- Leads drips of disinfectant from a tray inside a mobile robot down to the floor, past the electronics.
- Datum: the inside of the tray's floor. That floor is ABS, 2.5 mm thick, with a 10.1 mm hole.
- On its way down the drain passes 13 mm holes in several steel and plastic plates, all on one vertical line.
- The lowest plate's underside is 240.5 mm below the datum. The room down to the floor is 308 mm, and the robot crosses 10 mm sills.
- It carries only drips, without pressure: dilute hypochlorous acid or 1.5% hydrogen peroxide.
- Needed: 300 a year.

A straight drop with no pressure needs nothing more than a piece of tube. I take stock ABS tube, 10 mm outside and 7 mm inside, and saw it to 246.5 mm. ABS can be cemented straight into the ABS tray, so the joint needs no nut or seal.

The top end lies flush with the inside of the tray's floor. A tube that stood higher would dam a puddle.

The lower end comes out 6 mm below the last plate, so drops fall clear and do not creep along the steel. It still stands 62 mm above the floor, far over any sill.

In the 13 mm holes the tube has 1.5 mm of room all round. The plates may therefore be slightly out of line, and their edges do not chafe it. That holds only if the tube is square to the tray: in the 2.5 mm floor, 0.1 mm of play lets it lean by some 9 mm at the lowest plate. So I hold it square in a jig until the cement has set.

The model, in build123d:

```python
"""Tray drain, upright. Its origin is the middle of its lower end, 246.5 mm below the inside of the tray's floor."""

from build123d import *

SKIN = 3  # plastic plate under the steel deck that carries the tray
RING_Z = 299
CASTER_H = 68
DECK_T = 4
TOP_DECK_Z = RING_Z + SKIN
TOP_DECK_TOP = TOP_DECK_Z + DECK_T
DRAIN_D = 10
DRIP_T = 2.5
CUT = Mode.SUBTRACT
UP = (Align.CENTER, Align.CENTER, Align.MIN)


def holes(points, d, depth, plane=Plane.XY):
    """Plain holes that reach depth to both sides of the plane."""
    with Locations(*(plane.location * Pos(p) for p in points)):
        Cylinder(d / 2, 2 * depth, mode=CUT)


DRAIN_Z = CASTER_H - 6
DRAIN_L = TOP_DECK_TOP + DRIP_T - DRAIN_Z
d = DRAIN_D
bore = DRAIN_D - 3
length = DRAIN_L

with BuildPart() as piece:
    Cylinder(d / 2, length, align=UP)
    holes([(0, 0)], bore, length)

result = piece.part
```
